Design the first gear of a servo's reduction, carried by the motor shaft.

- Shaft: 1.5 mm diameter, plain, standing 3.8 mm above the motor's face.
- Driven wheel: 52 teeth, module 0.3, 20° pressure angle, profile shift −0.45, on an axis 9.15 mm away. Its teeth lie 2.5 to 3.3 mm above the motor's face.
- Required ratio: 52:9.
- Torque up to 7.8 mN m at stall, either way; up to about 21,000 rpm.
- The motor is fitted from below with the gear already on it, through a 5 mm bore that narrows to 4.7.
- Greased, indoors.
- 60,000 a year; no hob is finer than module 0.3.

Nine teeth at module 0.3 leave little metal round a 1.5 shaft. I shift the profile by +0.45, matching the wheel's −0.45, so the centres stay at 9.15. The root circle becomes 2.22 instead of 1.95, and the wall over the bore 0.37 instead of 0.23. The tips reach 3.57 and pass the motor's bore.

The tooth load is only 7.8 / 1.35 = 5.8 N, so free-cutting brass will do. It is turned from bar, reamed and hobbed right through.

There is no room for a key or screw, so it is a press fit: bore 1.48, 0.02 tight. That is 1.3 per cent of strain, so the thin brass yields a little and grips with its yield stress. A 0.2 bevel at the lower end guides the shaft in. At 2 mm long, flush with the shaft's end, the pinion overlaps the wheel by 0.7 below and 0.5 above.

The part in OpenSCAD (millimetres):

```openscad
// Motor pinion; z = 0 is its lower end, 1.8 mm above the motor's face.

$fn = 96;
eps = 0.01;

MOUTH_BEVEL = 0.2;  // at the bore's lower end, where the shaft enters

FIRST_SHIFT = 0.45;
FIRST_PRESSURE = 20;
CLOSE_BACKLASH = 0.01;
MODULE = 0.3;  // no hob is finer than module 0.3
TEETH = 9;
MOTOR_PINION_BORE_D = 1.48;
GEAR_BEVEL = 0.1;
MOTOR_PINION_L = 2;

pitch_d = MODULE * TEETH;
tip_d = pitch_d + 2 * MODULE * (FIRST_SHIFT + 1);
root_d = pitch_d + 2 * MODULE * (FIRST_SHIFT - 1.25);
base_d = pitch_d * cos(FIRST_PRESSURE);

// The involute function, in degrees.
function involute(a) = tan(a) * 180 / PI - a;

// Half the angle, in degrees, that an involute tooth spans at radius r.
function flank_angle(r) =
    let (thickness = MODULE * (PI / 2 + 2 * FIRST_SHIFT * tan(FIRST_PRESSURE)) - CLOSE_BACKLASH,
         there = acos(min(base_d / 2 / r, 1)))
    thickness / pitch_d * 180 / PI + involute(FIRST_PRESSURE) - involute(there);

function flank_point(r) = r * [cos(flank_angle(r)), sin(flank_angle(r))];

// Points on the arc from a through b to c, less than half a turn.
function arc(a, b, c, n = 16) =
    let (d = 2 * (a.x * (b.y - c.y) + b.x * (c.y - a.y) + c.x * (a.y - b.y)),
         centre = [(a * a) * (b.y - c.y) + (b * b) * (c.y - a.y) + (c * c) * (a.y - b.y),
                   (a * a) * (c.x - b.x) + (b * b) * (a.x - c.x) + (c * c) * (b.x - a.x)] / d,
         u = a - centre,
         v = c - centre,
         sweep = atan2(u.x * v.y - u.y * v.x, u * v))
    [for (i = [0 : n])
        let (t = sweep * i / n)
        centre + [u.x * cos(t) - u.y * sin(t), u.x * sin(t) + u.y * cos(t)]];

// One tooth on +X, with radial sides below the base circle.
module tooth() {
    start = base_d / 2;
    tip = tip_d / 2 + 0.02;
    flank = arc(flank_point(start), flank_point((start + tip) / 2), flank_point(tip));
    last = len(flank) - 1;
    polygon(concat(
        [[0, 0]],
        [for (p = flank) [p.x, -p.y]],
        [for (i = [last : -1 : 0]) flank[i]]
    ));
}

// The gear's outline, with a tooth on +X.
module toothed() {
    circle(d = root_d);
    for (k = [0 : TEETH - 1])
        rotate(k * 360 / TEETH)
            tooth();
}

module blank() {
    r = tip_d / 2;
    rotate_extrude()
        polygon([
            [0, 0],
            [r, 0],
            [r, MOTOR_PINION_L - GEAR_BEVEL],
            [r - GEAR_BEVEL, MOTOR_PINION_L],
            [0, MOTOR_PINION_L]
        ]);
}

// The countersink of a hole that opens downwards at z = 0.
module mouth(d, bevel = MOUTH_BEVEL) {
    translate([0, 0, -eps])
        cylinder(h = 2 * bevel + eps, r1 = d / 2 + bevel + eps, r2 = d / 2 - bevel);
}

difference() {
    intersection() {
        blank();
        translate([0, 0, -eps])
            linear_extrude(MOTOR_PINION_L + 2 * eps)
                toothed();
    }
    translate([0, 0, -eps])
        cylinder(h = MOTOR_PINION_L + 2 * eps, d = MOTOR_PINION_BORE_D);
    mouth(MOTOR_PINION_BORE_D);
}
```
